Keep fingers out of the gears at a robot's wrist. They run beside a flat aluminium bar. Positions are (forward, along the arm) from the wrist axis, in mm:

- Large gear at (0, 0): 46 mm over its teeth, which lie 4 to 12 mm from the bar. Its hub is 18 mm.
- Pinion at (11, -30): 22 mm over its teeth, reaching from 3 to 19 mm off the bar.
- M3 threads in the bar at (-17, -27) and (-8, -42), 7 mm deep.
- The motor bracket's pad stands on the bar from 1 to 21 forward and -86 to -46 along. Its plate lies 20 mm off the bar, beyond the pinion. On the plate's side toward the bar, two of the motor's screws have their heads at (-4, -17) and (26, -17), 7 mm wide and 4 mm high.

The large gear is on its shaft before the guard goes on. The motor comes last, with its pinion fitted. There is no load but a knock. Five a year.

The bar already closes one side, so the guard is a cup 15 mm high with its mouth against the bar. An odd shape with no load, at five a year, is a clear case for printing. PETG is tough enough for knocks.

Inside, there is 1.5 mm of air round both gears, and the wall is 1.5 mm. The floor over the large gear is 1.5 mm too, with a 21 mm hole for hub and shaft.

The motor arrives last, so the pinion has to enter from the side away from the bar. Its pocket therefore goes right through as a 25 mm hole. Once the motor is in, its bracket's plate stands 5 mm from the floor. A plain hole there doesn't keep a finger out: by ISO 13857 a fingertip can reach 10 mm into such a slot, and the pinion's teeth would begin less than 4 mm in. So the floor has a rim round that hole, 1.2 mm thick and standing 3 mm out toward the plate. That leaves a slot of 2 mm, into which a fingertip reaches no more than 2 mm, and the teeth begin more than 5 mm in. The rim passes the heads of the motor's screws with 2.7 mm to spare; a floor 3 mm thicker all over would strike them.

The outline wraps round both gears and two 8 mm screw bosses in one taut line, and it stays clear of the bracket's pad. M3 x 20 screws pass the 15 mm height and take 5 mm of thread. It prints on its rim, mouth up, with support under the floor.

The part in FreeCAD (millimetres):

```python
"""Wrist guard. A cup over gear and pinion; the bar closes its mouth, and the motor bracket's plate lies over the hole through which the pinion comes in.

x points forward and y along the arm, both from the elbow's axis; the wrist axis is at (-11, 300). z points toward the bar, from the floor's outside at 0 to the mouth at 15; the rim round the pinion's hole stands out to -3.
"""

import math
import FreeCAD as App
import Part
from FreeCAD import Vector

CLEAR = {3: 3.4, 4: 4.5, 5: 5.5, 6: 6.6, 8: 9, 10: 11}  # ISO 273, medium
MODULE = 1
FOREARM_L = 300
FOREARM_IN = 39
FOREARM_V = -11
SPACER_D = 18
GUARD_GAP = 1.5
GUARD_BOSS = 8
GUARD_RIM = 3  # leaves a slot of 2 under the motor bracket's plate, too narrow for a finger
GUARD_RIM_T = 1.2  # thinner than the wall, so that their round faces don't coincide
WRIST_TEETH, WRIST_PINION_TEETH = 44, 20
WRIST_CENTRES = MODULE * (WRIST_TEETH + WRIST_PINION_TEETH) / 2
WORM_W = FOREARM_L - math.sqrt(WRIST_CENTRES**2 - FOREARM_V**2)
WRIST_GEAR_X = 24
WRIST_GUARD_SCREWS = [(-28, 273), (-19, 258)]


def closed(arcs):
    """The face inside a chain of three-point arcs, joined by straight lines."""
    edges = []
    for arc, following in zip(arcs, arcs[1:] + arcs[:1]):
        edges.append(Part.Arc(*arc).toShape())
        edges.append(Part.LineSegment(arc[-1], following[0]).toShape())
    return Part.Face(Part.Wire(edges))


def belt(*wheels):
    """The outline that runs anticlockwise round circles (x, y, r)."""
    normals = []
    for (x0, y0, r0), (x1, y1, r1) in zip(wheels, wheels[1:] + wheels[:1]):
        normals.append(math.atan2(y1 - y0, x1 - x0) - math.acos((r0 - r1) / math.hypot(x1 - x0, y1 - y0)))
    arcs = []
    for k, (x, y, r) in enumerate(wheels):
        turn = (normals[k] - normals[k - 1]) % math.tau
        arcs.append([Vector(x + r * math.cos(a), y + r * math.sin(a), 0) for a in (normals[k - 1] + turn * f for f in (0, 0.5, 1))])
    return closed(arcs)


def bore(x, y, d, depth):
    """The tool for a flat-bottomed or through hole, down from the mouth."""
    return Part.makeCylinder(d / 2, depth, Vector(x, y, WRIST_GUARD_H - depth))


WRIST_AT = (FOREARM_V, FOREARM_L)


def tip_r(teeth):
    return MODULE * (teeth + 2) / 2


WRIST_GUARD_H = FOREARM_IN - WRIST_GEAR_X

gear, pinion = (*WRIST_AT, tip_r(WRIST_TEETH) + GUARD_GAP), (0, WORM_W, tip_r(WRIST_PINION_TEETH) + GUARD_GAP)
walls = [(v, w, r + GUARD_GAP) for v, w, r in (pinion, gear)]
part = belt(*walls, *((v, w, GUARD_BOSS / 2) for v, w in WRIST_GUARD_SCREWS)).extrude(Vector(0, 0, WRIST_GUARD_H))
rim = Part.makeCylinder(pinion[2] + GUARD_RIM_T, GUARD_RIM, Vector(*pinion[:2], -GUARD_RIM))  # the rim, bored out below
part = part.fuse(rim).removeSplitter()
for (v, w, r), depth in ((gear, WRIST_GUARD_H - GUARD_GAP), (pinion, WRIST_GUARD_H + GUARD_RIM)):
    part = part.cut(bore(v, w, 2 * r, depth))
part = part.cut(bore(*WRIST_AT, SPACER_D + 2 * GUARD_GAP, WRIST_GUARD_H))
for v, w in WRIST_GUARD_SCREWS:
    part = part.cut(bore(v, w, CLEAR[3], WRIST_GUARD_H))

result = part.removeSplitter()
Part.show(result)
```
